This cap closes the top of a turbine's bearing housing, clamps the thrust bearings' outer rings and keeps their grease in. Heights are from the housing's top face, angles anticlockwise from one of its threads.

- The housing has an 80 mm bore and four M6 threads on 95 mm. The outer rings' top is at −7 mm.
- Two 7 mm ways open in the housing's face on the same circle, at 45° and 135°. One is a water telltale and the other holds a relief valve 10.4 mm across corners. Both must stay open and within reach.
- A locknut 58 mm across turns inside, up to +2 mm.
- The shaft is 38 mm there and takes a 38 × 52 × 7 lip seal.
- A coupling hub turns above +22 mm.
- An M6 grease nipple must face 24°, with room for a gun's 15 mm coupler.
- The shaft's 3.2 kN thrust acts downward, away from the cap.
- The air is damp. Make 100 a year.

To clamp the bearings, the cap must touch them before it touches the housing. Its 79.94 mm spigot reaches down to the outer rings while the flange still stands 0.6 mm clear, so the four screws press on the rings alone. Since that gap would leak grease, the spigot carries an O-ring.

The lip seal's pocket opens downward and ends in a shoulder, so grease pressure pushes the seal home instead of out. The room inside is 70 mm across and leaves 6 mm round the locknut. The cap's top is at +19 mm, 3 mm under the coupling.

Two notches 12.7 mm wide, open to the rim, leave the telltale and the relief valve free. The nipple stands on a 20 mm spot face, which the gun's coupler fits, and a 3 mm hole leads the grease inside.

The cap carries no thrust and meets only damp air and some leakage, so painted S235 will do. It's turned from bar, then drilled and notched.

CAD program (CadQuery, mm):

```python
"""Bearing cap. Its spigot clamps the outer rings of the thrust pair. The lip seal goes in from below, so grease presses it onto its shoulder.
Z = 0 is the spigot's lower end, 7 mm below the housing's top face. The heights among the constants are the machine's, with that face at 393."""

import cadquery as cq

SPIGOT_PLAY = 0.06
POST_START = -111
SCUPPER_TURN = POST_START + 135
HOUSING_TOP = 393
CAP_D = 132
CAP_TOP = 412
HOUSING_D = 110
END_CIRCLE = 95
END_SCREWS = 4
THRUST_BEARING, THRUST_BEARING_Z = (40, 80, 18), 350  # 7208 B, a pair back to back
LOCKNUT_Z = THRUST_BEARING_Z + 2 * THRUST_BEARING[2]
CAP_GAP, CAP_SINK, CAP_NOTCH, LIP_SEAL_Z, LIP_SEAL_D, LIP_SEAL_T = 0.6, 6.5, 12.7, 403, 52, 7
NIPPLE_Z, NIPPLE_TURN, NIPPLE_R, NIPPLE_SPOT, NIPPLE_THREAD, GREASE_WAY = 401, SCUPPER_TURN, 57, 20, 7, (3, 25)  # the spot face takes a grease gun's coupler; way: diameter, depth
LEAK_WAY, PURGE_WAY = (45, 286, 12), (135, 311, 30)  # angle round the shaft; height and slant of the port in the housing's bore
CAP_RING, CAP_RING_Z, CAP_GROOVE = (77, 2), 389.5, 2.65
LIP_SHAFT_D = 38
PITCH = {4: 0.7, 5: 0.8, 6: 1, 8: 1.25, 10: 1.5, 12: 1.75, 16: 2, 20: 2.5}
CLEAR = {4: 4.5, 5: 5.5, 6: 6.6, 8: 9, 10: 11, 12: 13.5, 16: 17.5}
CAP_HEAD = {5: (8.5, 4), 6: (10, 5), 8: (13, 6)}  # head, key


def groove(d, floor_d, z, width):
    """The corners of a ring groove about height z, going up."""
    return [(d / 2, z - width / 2), (floor_d / 2, z - width / 2), (floor_d / 2, z + width / 2), (d / 2, z + width / 2)]


spigot, under, top, lip = (THRUST_BEARING[1] - SPIGOT_PLAY) / 2, HOUSING_TOP + CAP_GAP - LOCKNUT_Z, CAP_TOP - LOCKNUT_Z, LIP_SHAFT_D / 2 + 1
seal = LIP_SEAL_Z - LOCKNUT_Z

cap = (
    cq.Workplane("XZ")
    .polyline([
        (spigot - 5, 0), (spigot - 0.5, 0), (spigot, 0.5),
        *groove(2 * spigot, CAP_RING[0], CAP_RING_Z - LOCKNUT_Z, CAP_GROOVE),
        (spigot, under), (CAP_D / 2, under), (CAP_D / 2, under + 3), (HOUSING_D / 2, top),
        (lip, top), (lip, seal + LIP_SEAL_T), (LIP_SEAL_D / 2, seal + LIP_SEAL_T),
        (LIP_SEAL_D / 2, seal + 0.5), (LIP_SEAL_D / 2 + 0.5, seal), (spigot - 5, seal),
    ])
    .close()
    .revolve(360, (0, 0, 0), (0, 1, 0))
    .faces(">Z")
    .workplane(origin=(0, 0, top))
    .polarArray(END_CIRCLE / 2, 0, 360, END_SCREWS)
    .cboreHole(CLEAR[6], CAP_HEAD[6][0] + 1, CAP_SINK)
)

# spot face, thread and grease way
core, way = (6 - PITCH[6]) / 2, GREASE_WAY[0] / 2
core_end = -NIPPLE_THREAD - 3 * PITCH[6]
nipple = (
    cq.Workplane("XZ", origin=(NIPPLE_R, 0, NIPPLE_Z - LOCKNUT_Z))
    .polyline([
        (NIPPLE_SPOT, 0), (NIPPLE_SPOT, NIPPLE_SPOT / 2), (0, NIPPLE_SPOT / 2),
        (0, 3), (-NIPPLE_THREAD, 3), (-NIPPLE_THREAD, core), (core_end, core),
        (core_end - 0.6 * (core - way), way), (-GREASE_WAY[1], way),
        (-GREASE_WAY[1] - 0.3 * GREASE_WAY[0], 0),
    ])
    .close()
    .revolve(360, (0, 0, 0), (1, 0, 0))
    .rotate((0, 0, 0), (0, 0, 1), NIPPLE_TURN)
)
cap = cap.cut(nipple)

# notches over the housing's two ways
notch = (
    cq.Workplane("XY")
    .center(END_CIRCLE / 2 + CAP_NOTCH, 0)
    .slot2D(3 * CAP_NOTCH, CAP_NOTCH)
    .extrude(top)
)
for turn in (LEAK_WAY[0], PURGE_WAY[0]):
    cap = cap.cut(notch.rotate((0, 0, 0), (0, 0, 1), turn))

result = cap
```
